To pull a power supply out of a running switch, a person swings this grip out by 90 degrees and pulls straight, with up to 150 N. It turns on two 2 mm pins 55 mm apart, each held in a post with a slot 4.2 wide. The posts reach 3.5 mm from the pin's axis, both toward the user and downward, and the corner between these two sides is bevelled by 2.5 mm at 45 degrees. In each post a sprung 2.5 mm ball presses toward the pin, its near point 2 mm from the axis; it should hold the grip when swung out. Stowed, the grip hangs down in front of a vented panel. The pins are 9.5 mm off that panel and 30 mm above the unit's underside, which the grip may not pass, and it may stand 19 mm out from the panel. We need 20,000 a year, for indoor use.

A bent rod gives a smooth grip without joints. I take 6.5 mm S235 steel, bent to a U with a centre-line radius of 9.5, about one and a half diameters. The bar lies 24 from the pins, so when stowed it ends 2.75 above the unit's underside and stands 12.75 off the panel. Swung out, it leaves 30 mm behind the bar and 48.5 between the legs for fingers.

With 150 N at mid-span, taken as a simple beam, the stress is 150 x 55 / 4 / 27 = 76 MPa, a third of yield.

Both ends are milled down to 4 mm necks for the slots and cross-drilled 2.1. The full rod starts 3.8 from the pin, so it clears the post by 0.3 when the grip hangs straight down or stands straight out. On the way between, the post's bevel lets it pass with 0.16 to spare. Each neck ends 2.2 past the pin, with a chamfer that lifts the ball gently and a small conical seat that it drops into when the grip is out. The rod is painted black, and the necks stay bright zinc so that paint does not jam the slots.

The model, in CadQuery:

```python
"""Handle. The origin is the left pivot."""

import cadquery as cq

POST_SPAN = 55
PIN_HOLE = 2.1
ROD_D, ROD_R, DROP = 6.5, 9.5, 24
NECK_D, NECK_END, NECK_ROOT, NECK_CHAMFER = 4, 2.2, 3.8, 0.7
DETENT_D, DETENT_DEEP = 1.4, 0.4  # seat of the ball when the handle is out


def turned(*half_section):
    """Solid of revolution about z, from (diameter, z) corners."""
    points = [(d / 2, z) for d, z in half_section]
    return cq.Workplane("XZ").polyline(points).close().revolve(360, (0, 0, 0), (0, 1, 0))


path = (
    cq.Workplane("XZ")
    .moveTo(0, -NECK_ROOT)
    .lineTo(0, ROD_R - DROP)
    .tangentArcPoint((ROD_R, -DROP), relative=False)
    .lineTo(POST_SPAN - ROD_R, -DROP)
    .tangentArcPoint((POST_SPAN, ROD_R - DROP), relative=False)
    .lineTo(POST_SPAN, -NECK_ROOT)
)
rod = cq.Workplane("XY", origin=(0, 0, -NECK_ROOT)).circle(ROD_D / 2).sweep(path)

neck = turned((0, -NECK_ROOT), (NECK_D, -NECK_ROOT), (NECK_D, NECK_END - NECK_CHAMFER), (NECK_D - 2 * NECK_CHAMFER, NECK_END),
              (DETENT_D, NECK_END), (0, NECK_END - DETENT_DEEP))
pin = cq.Workplane("YZ", origin=(-ROD_D / 2, 0, 0)).circle(PIN_HOLE / 2).extrude(ROD_D)
neck = neck.cut(pin)

result = rod.union(neck).union(neck.translate((POST_SPAN, 0, 0)))
```
